This panel closes the middle of a pallet shuttle's end face and carries its controls. Measure x from the centre line and z from the vehicle's base line.

Corner caps begin at x ±297.3, a lower plate ends at z 74, and the top cover lies at z 210. The frame is 20 mm behind the panel's face, and the top cover ends at the frame.

- Four 22 mm push buttons: x -251.5, -204, -156.5, -109; z 171.5.
- Laser sensor behind a bezel with a 58 x 18 opening: x 0, z 171.5; M4 screws at x ±48.
- Number disc, M2.5 screws: x 213 and 267, z 169.5.
- Photoelectric sensors, 34 x 13: x ±227, z 87.
- Bumper rail, M3 screws: x ±80 and ±240, z 118; its lead's 10 mm plug passes at x 190.
- Four M5 posts, welded to the panel's back afterwards, hold it to the frame: x ±280, z 150; x ±130, z 95.

People press, knock and wipe it daily. The screws must hold without anyone reaching behind. We need 300 a year.

The panel is mostly accurately placed openings in a flat face, so I cut it by laser from 1.9 mm DC01 and bend it once. It is 594 wide and ends 0.3 above the lower plate, which leaves thin, even seams.

The upper edge turns back 20 mm. That closes the depth to the frame and stiffens the edge that gets knocked. The inside radius is 3.2.

Button holes are 22.2. The sensor windows are 42 x 16, 8 and 3 mm larger than the sensors. The laser's opening is 62 x 22, so the bezel's own window sets the visible edge.

An M4 thread would have fewer than three turns in this sheet. Every screw put in from the front therefore gets a self-clinching nut, in holes of 5.4 for M4 and 4.2 for M3 and M2.5. A 12 mm hole passes the bumper's plug.

The part in CadQuery (millimetres):

```python
"""End panel. Its face lies on z = 0, the top flange points to -z. Heights, the brief's z, run along y here, from the same base line."""

import cadquery as cq

PANEL_W = 594
BAND = 74
TOP = 210
FACE_T = 20
SEAM = 0.3
SKIN_T = 1.9
SKIN_R = 3.2
BUTTON_Z, BUTTON_X, BUTTON_PITCH, BUTTON_HOLE = 171.5, -251.5, 47.5, 22.2
BUTTONS = [(BUTTON_X + k * BUTTON_PITCH, BUTTON_Z) for k in range(4)]
BEZEL_WINDOW = (58, 18)
BEZEL_SCREWS = [(-48, 0), (48, 0)]
DISC_AT = (240, 169.5)
DISC_SCREWS = [(-27, 0), (27, 0)]
PANEL_EYE, PANEL_WINDOW, WINDOW_R = (227, 87), (42, 16), 3.5
BUMPER_Z = 118
BUMPER_LEAD_X = 190
BUMPER_PANEL_XS = (-240, -80, 80, 240)
LEAD_HOLE = 12
CLINCH = {2.5: 4.2, 3: 4.2, 4: 5.4, 5: 6.4}


def about(centre, points):
    return [(centre[0] + x, centre[1] + y) for x, y in points]


def mirrored(points):
    return [(s * x, y) for s in (1, -1) for x, y in points]


def windows(points, width, height, r):
    return (
        cq.Workplane("XY")
        .pushPoints(points)
        .rect(width, height)
        .extrude(-SKIN_T)
        .edges("|Z")
        .fillet(r)
    )


PANEL_NUTS = {4: about((0, BUTTON_Z), BEZEL_SCREWS), 2.5: about(DISC_AT, DISC_SCREWS), 3: [(x, BUMPER_Z) for x in BUMPER_PANEL_XS]}

drop = TOP - BAND - SEAM

panel = (
    cq.Workplane(cq.Plane(origin=(0, TOP, 0), xDir=(0, 0, -1), normal=(1, 0, 0)))
    .polyline([(0, 0), (0, -drop), (SKIN_T, -drop), (SKIN_T, -SKIN_T), (FACE_T, -SKIN_T), (FACE_T, 0)])
    .close()
    .extrude(PANEL_W / 2, both=True)
    .edges(cq.selectors.NearestToPointSelector((0, TOP - SKIN_T, -SKIN_T)))
    .fillet(SKIN_R)
    .edges(cq.selectors.NearestToPointSelector((0, TOP, 0)))
    .fillet(SKIN_R + SKIN_T)
)

panel = panel.cut(windows([(0, BUTTON_Z)], BEZEL_WINDOW[0] + 4, BEZEL_WINDOW[1] + 4, 2))
panel = panel.cut(windows(mirrored([PANEL_EYE]), *PANEL_WINDOW, WINDOW_R))

panel = panel.cut(cq.Workplane("XY").pushPoints(BUTTONS).circle(BUTTON_HOLE / 2).extrude(-SKIN_T))
panel = panel.cut(cq.Workplane("XY").center(BUMPER_LEAD_X, BUMPER_Z).circle(LEAD_HOLE / 2).extrude(-SKIN_T))
for d, holes in PANEL_NUTS.items():
    panel = panel.cut(cq.Workplane("XY").pushPoints(holes).circle(CLINCH[d] / 2).extrude(-SKIN_T))

result = panel
```
